Please design the piece that locks a drive wheel's fixed axle into its carrier block. Measure from the axle's centreline. The axle is 16 mm across, with level flats 14 mm apart and 7.7 mm wide. It lies in a slot that is open at the bottom of an aluminium block, 22.2 mm thick along the axle. The lower flat stands 0.2 mm below the block's underside. The block has two M6 threads from below, 16 mm ahead of and behind the axle.

The motor's torque reaches 10 N m either way, and the flats must take it without rocking. The wheel turns 1.9 mm from the block's outer face, so stay within the block's thickness. Your piece and the axle's end come out downwards through an opening 58 mm long, fore and aft. The floor below may be damp. We need 400 a year.

The cap has to press on the lower flat hard enough that the axle can't rock. With 7.7 mm between the flat's edges, that takes 10,000 / 7.7 = 1,300 N.

A flat bar across the slot does it: mild steel, 4.76 mm thick, 22 mm wide and 52 mm long. It starts to yield at a clamp force of about 3,200 N (235 MPa × 83 mm³ × 2 / 12.1 mm), some 2.5 times the need. The screws then close the 0.2 mm gap by bending it slightly for good, so a fresh cap goes on with a new wheel.

The width stays just inside the block's 22.2 mm, clear of the turning wheel. The length leaves 3 mm at each end of the opening. Two 6.6 mm holes sit 16 mm either side of the middle. Outline and holes are one laser cut with no bend. Zinc plating guards it against the damp.

The model, in build123d:

```python
"""Axle cap. Its top face, z = 0, lies on the axle's lower flat, 7 mm below the axle's centreline; x runs along the axle."""

from build123d import *

HEAVY = 4.76
CLEAR = {3: 3.4, 4: 4.5, 6: 6.6}  # ISO 273 medium
CAP_SCREW = 16


def holes(plane, spots, d, reach=5):
    """Round holes that reach so far to each side of the plane."""
    with BuildSketch(plane) as sketch:
        with Locations(*spots):
            Circle(d / 2)
    extrude(sketch.sketch, reach, both=True, mode=Mode.SUBTRACT)


def pad(plane, size, r, height, spots=((0, 0),), mode=Mode.ADD):
    """Rounded blocks that stand on the plane."""
    with BuildSketch(plane) as sketch:
        with Locations(*spots):
            RectangleRounded(*size[:2], r) if r else Rectangle(*size[:2])
    extrude(sketch.sketch, height, mode=mode)


with BuildPart() as part:
    pad(Plane.XY, (22, 52), 3, -HEAVY)
    holes(Plane.XY, [(0, CAP_SCREW), (0, -CAP_SCREW)], CLEAR[6])

result = part.part
```
